- Closes the underside of a machinery skate, and keeps floor dirt from greased gears and the gears' grease from the treads.
- Datum: the floor and the middle of the chassis.
- Walls and ribs above end at 10 mm and may back it. Sills are up to 5 mm high.
- Gears: 140 to 164 mm either side of the centre line, lowest teeth at 13 mm. Treads begin at 170 mm.
- Wheel hubs, 76 mm across, pass at 62.5 mm height, 80.4 mm ahead and behind. A guard above starts at 63 mm.
- End walls: inner faces at ±178 mm, undersides at 30 mm, with M4 threads at 0 and ±100 mm across, ±183 mm along. Skids hang from them beyond ±118 mm across.
- Damp must drain. 300 a year.

Between the lowest teeth at 13 mm and a 5 mm sill there is room for a floor of 2 mm, from 8 to 10 mm. It lies against the walls and ribs, which back it if it meets something, and is 3 mm clear of the teeth.

The sides fold up in the 6 mm between gears and treads, with 2 mm free on either side of the sheet. They end 1 mm below the upper guard. Round notches of 79 mm clear the hubs by 1.5 mm.

The ends fold up to lips under the end walls, each with three screw holes. The lips are 220 mm wide and fit between the skids.

Galvanised sheet needs no coat after cutting. Three 8 mm drains, one between the gears on each side and one in the middle, and the open corners let water out. Soft brushes break the side walls' edges without taking the zinc off their faces.

The part in CadQuery (millimetres):

```python
"""Belly pan. It shuts the drive off from the floor, and the gears' lower halves from the treads."""

import math
import cadquery as cq

SIDES = (1, -1)
M4_CLEAR = 4.5
BRUSH_BREAK = 0.2  # brushed, on both faces of the large laser blanks
HALF_L = 188
WALL_BOTTOM = 30
END_T = 10  # front and rear wall
INSIDE_L = HALF_L - END_T
INNER_BOTTOM = 10  # inner walls and ribs reach down to the belly pan and back it
PAN_T = 2
PAN_Z = INNER_BOTTOM - PAN_T
PAN_HALF = 168  # its side walls and the shields above them stand between the gears and the treads
PAN_END, PAN_LIP = 174.5, 110  # its ends, and half the width of their lips
PAN_GAP = 1  # to the end walls, and to the shields
PAN_NOTCH = 79  # round each wheel's hub
PAN_DRAIN = 8
PAN_SCREW_X = (-100, 0, 100)
END_SCREW_Y = HALF_L - END_T / 2
WHEEL_D = 125
WHEEL_X = 170  # inner face
AXLE_Z = WHEEL_D / 2
CORE_HUB = (76, 6)  # it stands the gear off from the tread
MODULE = 3
PINION_TEETH, WHEEL_TEETH = 23, 31
GEAR_W = 24
GEAR_X = WHEEL_X - CORE_HUB[1] - GEAR_W
PINION_Z = 72
GEAR_CENTRES = MODULE * (PINION_TEETH + WHEEL_TEETH) / 2
PINION_RISE = math.degrees(math.asin((PINION_Z - AXLE_Z) / GEAR_CENTRES))
AXLE_Y = GEAR_CENTRES * math.cos(math.radians(PINION_RISE))
PAN_SCREWS = [(x, s * END_SCREW_Y) for s in SIDES for x in PAN_SCREW_X]


def bent_section(line, t, r):
    """Section of a bent sheet. One face runs along the line, the sheet lies on its left, and the bends have the inside radius r."""
    line = [cq.Vector(*p) for p in line]
    along = [(b - a).normalized() for a, b in zip(line, line[1:])]
    left = [cq.Vector(-d.y, d.x, 0) for d in along]
    back = [p + (m + n) * (t / (1 + m.dot(n))) for p, m, n in zip(line, left[:1] + left, left + left[-1:])]
    section = cq.Sketch().polygon([*line, *reversed(back), line[0]])
    for front, behind, m, n in zip(line[1:], back[1:], left, left[1:]):
        for corner, radius in zip((behind, front) if m.cross(n).z > 0 else (front, behind), (r, r + t)):
            section.reset().vertices(cq.selectors.NearestToPointSelector(corner.toTuple())).fillet(radius)
    return section.reset()


def hub_notches():
    """Where the wheels' hubs pass through the pan's side wall and the shield above it."""
    return cq.Workplane("YZ").pushPoints([(s * AXLE_Y, AXLE_Z) for s in SIDES]).circle(PAN_NOTCH / 2)


brushed = True

bend, lip, top = 2 * PAN_T, WALL_BOTTOM - PAN_T, AXLE_Z - PAN_GAP / 2
ends = [(-HALF_L, lip), (-PAN_END, lip), (-PAN_END, PAN_Z), (PAN_END, PAN_Z), (PAN_END, lip), (HALF_L, lip)]
sides = [(-PAN_HALF, top), (-PAN_HALF, PAN_Z), (PAN_HALF, PAN_Z), (PAN_HALF, top)]


def is_cut_edge(edge):
    """The square edges above the floor's bends, along the outline and cut-outs; round holes and bend lines are left out."""
    centre, length = edge.Center(), edge.Length()
    if centre.z < PAN_Z + bend - 0.01 or edge.IsClosed() or abs(length - PAN_T) < 0.01:
        return False
    side_bend = abs(length - 2 * (PAN_END - bend)) < 0.01
    end_bend = abs(length - 2 * PAN_LIP) < 0.01 and abs(centre.y) < HALF_L - 0.01
    return not (side_bend or end_bend)


pan = cq.Workplane("YZ").placeSketch(bent_section(ends, PAN_T, PAN_T)).extrude(PAN_LIP, both=True)
pan = pan.union(
    cq.Workplane("XZ").placeSketch(bent_section(sides, PAN_T, PAN_T)).extrude(PAN_END - bend, both=True)
)
pan = pan.union(  # the side walls run on to the end walls
    cq.Workplane("XY", origin=(0, 0, PAN_Z + bend))
    .pushPoints([(s * (PAN_HALF - PAN_T / 2), 0) for s in SIDES])
    .box(PAN_T, 2 * (INSIDE_L - PAN_GAP), top - PAN_Z - bend, centered=(True, True, False))
)
pan = pan.cut(hub_notches().extrude(PAN_HALF, both=True))
pan = pan.cut(
    cq.Workplane("XY", origin=(0, 0, WALL_BOTTOM)).pushPoints(PAN_SCREWS).circle(M4_CLEAR / 2).extrude(-PAN_T)
)
pan = pan.cut(  # drains between the gears and between the gearboxes; the corners are open too
    cq.Workplane("XY", origin=(0, 0, INNER_BOTTOM))
    .rarray(GEAR_X + GEAR_W / 2, 1, 3, 1)
    .circle(PAN_DRAIN / 2)
    .extrude(-PAN_T)
)
if brushed:
    pan = pan.edges().filter(is_cut_edge).chamfer(BRUSH_BREAK)  # the floor's corners lie behind the skids

result = pan
```
